Needed: the plate by which each of two cantilevered deck beams is bolted to a substation's platform. Datum: the back of the beam's web (x = 0, positive toward the flanges) and the beam's mid-height (z = 0), in mm.
- The beam is a channel 100 high and 50 wide with a 5 mm web. Its end butts against the front of this plate.
- The back of this plate lies on a flat 12 mm steel plate.
- Two M12 bolts pass through both plates at x −30, z −28 and +28. A socket must reach their heads beside the web.
- One design has to serve the left and the right beam.
- Worst case, a fitter with tools at a front corner: 1,607 N downward on one beam, 713 in front of the joint face.
- Outdoors, −45 to +40 °C.
- 600 a year, two to a substation.

The whole overhang of the deck comes through this plate and two bolts. Tipping about the lower edge, the upper bolt pulls with 1,607 × 713 × 78 / (78² + 22²) = 13.6 kN, and the lower one with 13.6 × 22 / 78 = 3.8 kN. Both do so 30 mm from the beam's web, so the plate bends.

At 100 high and 12 thick the stress is 17,400 × 30 / 2,400 = 218 MPa on average over the height, within S235's 235. Beside the upper bolt it is higher, and the plate may yield a little there, but its full height yields only at 100 × 12² / 4 × 235 / 30 = 28.2 kN, 1.6 times the pull. A 10 mm plate would reach 313 MPa on average and yield.

A socket reaches the bolts beside the web: an M12 head is 21 over its corners, which leaves about 20 mm next to it.

The plate is 112 wide and ends 6 beyond the beam's flanges, which leaves a ledge for the weld. Its holes, 13.5 wide, lie symmetrically about mid-height, so the same piece turned half round fits the other beam. It is laser-cut, welded to the beam and painted with the deck.

The model, in FreeCAD:

```python
"""Deck end plate, drawn lying on its back: x as in the brief, y is the brief's z, and z runs from the back face toward the beam."""

import FreeCAD as App
import Part
from FreeCAD import Vector

SIDES = (-1, 1)
CLEAR = {4: 4.5, 5: 5.5, 6: 6.6, 8: 9, 10: 11, 12: 13.5, 16: 18}
DECK_PLATE_T = 12  # the two bolted plates that carry the deck's overhang
BEAM_H = 100
DECK_Z = 1830
DECK_X = 350
DECK_BOLTS = [(s * 320, DECK_Z + z) for s in SIDES for z in (22, 78)]


part = Part.makeBox(2 * 56, BEAM_H, DECK_PLATE_T, Vector(-56, -BEAM_H / 2, 0))
part = part.makeFillet(3, [e for e in part.Edges if e.BoundBox.ZLength > DECK_PLATE_T / 2])

for x, z in DECK_BOLTS:
    if x > 0:
        spot = Vector(x - DECK_X, z - DECK_Z - BEAM_H / 2, -1)
        part = part.cut(Part.makeCylinder(CLEAR[12] / 2, DECK_PLATE_T + 2, spot))

result = part
Part.show(result)
```
